Please design the corner post for the lower frame of an enclosed production cell. It stands between a floor plate and a waist plate, 767.5 mm apart. Heights below are from the floor plate's top.

Beams 80 mm square meet the post: one on a side face from 205 to 285 mm, and two just under the waist plate, on the inner and outer faces. A 50 mm square upper post stands on the plate above it.

At the front, the inner face also takes a console bracket with two M6 screws on the face's centre line, at 570 and 665 mm. Someone leaning on the console loads each screw with about 850 N across its axis. When the cell is craned, one post may carry 3 kN in tension. Nothing behind that face can be reached once the frame is built.

The same post should serve at all four corners. Indoor use, painted frame. 240 a year.

The post must match 80 mm beams, carry a modest pull and hold screws where no nut can be reached.

I take 80 x 80 mm square tube in S235, sawn to 767.5 mm and welded in. Its flat faces let the beams butt square against it. Strength doesn't set the wall: 3 kN over about 1,680 mm² is under 2 MPa. The thread does. A 6 mm wall gives an M6 screw six turns, so the console bracket screws straight into the tube.

The two threaded holes lie on the face's centre line, 95 mm apart. Turned half round, the post therefore fits left or right, front or rear. At the rear both holes stay unused, which costs two holes a post but saves a second part.

A 4.5 mm hole halfway up the same face vents the tube, which the plates all but close at its ends. Holes are drilled in a jig.

The part in CadQuery (millimetres):

```python
"""Corner post. Its x runs down from the post's middle; its inner face, at -z, is tapped for the console bracket.
Heights in the code are from the ground, 120 mm below the floor plate's top."""

import cadquery as cq

FLOOR = 120
WAIST = 897
SKIN = 1.5
CONSOLE_SCREWS_Z = (690, 785)
TUBE = 80
TAPPED_WALL = 6
WAIST_PLATE = 8
FRAME_TOP = WAIST - SKIN - WAIST_PLATE


def tube(size, wall, length):
    """Square tube along x about its middle, with a vent hole underneath."""
    bore = size - 2 * wall
    inside = cq.Workplane("XY").box(length, bore, bore).edges("|X").fillet(wall)
    vent = cq.Workplane("XY", origin=(0, 0, -size / 2)).circle(4.5 / 2).extrude(wall)
    return (
        cq.Workplane("XY")
        .box(length, size, size)
        .edges("|X")
        .fillet(2 * wall)
        .cut(inside)
        .cut(vent)
    )


POST_Z = (FLOOR + FRAME_TOP) / 2

console_screws = (
    cq.Workplane("XY", origin=(0, 0, -TUBE / 2))
    .pushPoints([(POST_Z - z, 0) for z in CONSOLE_SCREWS_Z])
    .circle(6 / 2)
    .extrude(TAPPED_WALL)
)

post = tube(TUBE, TAPPED_WALL, FRAME_TOP - FLOOR).cut(console_screws)

result = post
```
